Joins a small gearmotor to the screw that shifts a vehicle's battery. z = 0 is the bearing disc's face.
- Screw end: 6 mm, reaching z = 13, with a flat on its last 10 mm.
- Motor shaft: 6 mm, coaxial, starting at z = 15, with a flat along it. Both flats lie 2.5 mm from the axis and can be turned to the same side.
- The motor's plate stands at z = 30. Two spacers leave a radius of 25 round the axis.
- Torque up to 0.8 N m, both ways, at 120 rpm. The screw's own bearings, one at each end, are to take the thrust of 150 N, 400 N at peak. Each has 0.2 mm of end float in its seat.
- The screws that hold the motor's plate have 0.5 mm clearance and are tightened after the coupling is on.
- Dry air inside the hull. Ten a year.

At 120 rpm, with a motor that can settle before it is tightened, a rigid sleeve is enough, and its play when the drive reverses is only 4 degrees, or 0.02 mm of the battery's travel on the screw's 2 mm lead. A flexible coupling would forgive more misalignment, but would add wind-up.

Clamped on both shafts, the sleeve would also tie them endways. The screw can move 0.2 mm either way before its bearings stop it, so the thrust could reach the motor's gearbox first. The sleeve is therefore clamped on the screw alone, and the motor's shaft drives it through a greased D-shaped bore, in which the shaft slides endways. Shims behind the bearings' outer rings would be no sure cure. With no play left, the slide's aluminium guides, which shrink more than the steel screw, would pinch the bearings in cold water; with some left, the motor's shaft would need still more.

Friction in the D passes a part of the thrust. At 400 N the screw takes about 0.41 N m, which presses the edge of the motor's flat, 1.6 mm from the middle, with 256 N. With a friction of 0.15 there and on the wall opposite, the motor's shaft gets 2 x 0.15 x 256 = 77 N endways, and 29 N when the thrust is 150 N. The bearings take the rest. At the full 0.8 N m, as when the nut runs stiff, the edge presses with 500 N, and the shaft can get 2 x 0.15 x 500 = 150 N. Whoever chooses the gearmotor is asked for one whose shaft bears 150 N endways.

It is a turned piece of 6061-T6, 18 mm across and 24 long, set from z = 2 to 26, so it clears both the disc and the motor's plate. Each shaft sits 11 mm deep. The bore of 6.02 keeps the two in line. Its flat, in the motor's half, lies 2.55 mm from the axis, 0.05 clear of the shaft's. The D is wire-eroded right through, and the screw's half is then reamed round.

An M4 set screw, 6 mm from the end at the battery's screw, bears on that screw's flat. With 0.8 N m the force at the shaft's surface is 0.8 / 0.003 = 267 N, which a screw on a flat holds. The motor's flat presses on the D with 0.8 / 0.0016 = 500 N along 11 mm. Once its edge has bedded in 0.2 mm wide, that is 227 MPa, under the alloy's yield of 276. The wall of 6 mm gives the thread its length and takes an M4x6 screw that ends just inside the outside diameter.

CAD program (FreeCAD, mm):

```python
"""Coupling. Here z = 0 is its end at the screw, 2 mm from the bearing disc's face."""

import FreeCAD as App
import Part
from FreeCAD import Vector

COUPLING_D, COUPLING_BORE, COUPLING, COUPLING_SCREWS = 18, 6.02, 24, (6,)
COUPLING_FLAT = 2.55  # from the axis; the motor's shaft turns the sleeve by it, but is free endways


def outward(z, angle, radius, offset=0):
    """A place on the mantle whose z axis points outward."""
    turn = App.Placement(Vector(0, 0, z), App.Rotation(Vector(0, 0, 1), -angle))
    return turn * App.Placement(Vector(offset, radius, 0), App.Rotation(Vector(1, 0, 0), -90))


def drill(shape, places, d, depth):
    for place in places:
        hole = Part.makeCylinder(d / 2, depth, Vector(0, 0, -depth))
        shape = shape.cut(hole.transformed(place.toMatrix()))
    return shape


def sleeve(outside, bore, length, edge=0.3):
    ring = Part.makeCylinder(outside / 2, length).cut(Part.makeCylinder(bore / 2, length))
    if edge:
        ring = ring.makeChamfer(edge, [e for e in ring.Edges if isinstance(e.Curve, Part.Circle)])
    return ring


coupling = sleeve(COUPLING_D, COUPLING_BORE, COUPLING)
# the motor's half of the bore is a D
flat = Part.makeBox(COUPLING_BORE, 1, COUPLING / 2, Vector(-COUPLING_BORE / 2, COUPLING_FLAT, COUPLING / 2))
coupling = coupling.fuse(flat).removeSplitter()
coupling = drill(coupling, [outward(z, 0, COUPLING_D / 2) for z in COUPLING_SCREWS], 4, COUPLING_D / 2)

result = coupling
Part.show(result)
```
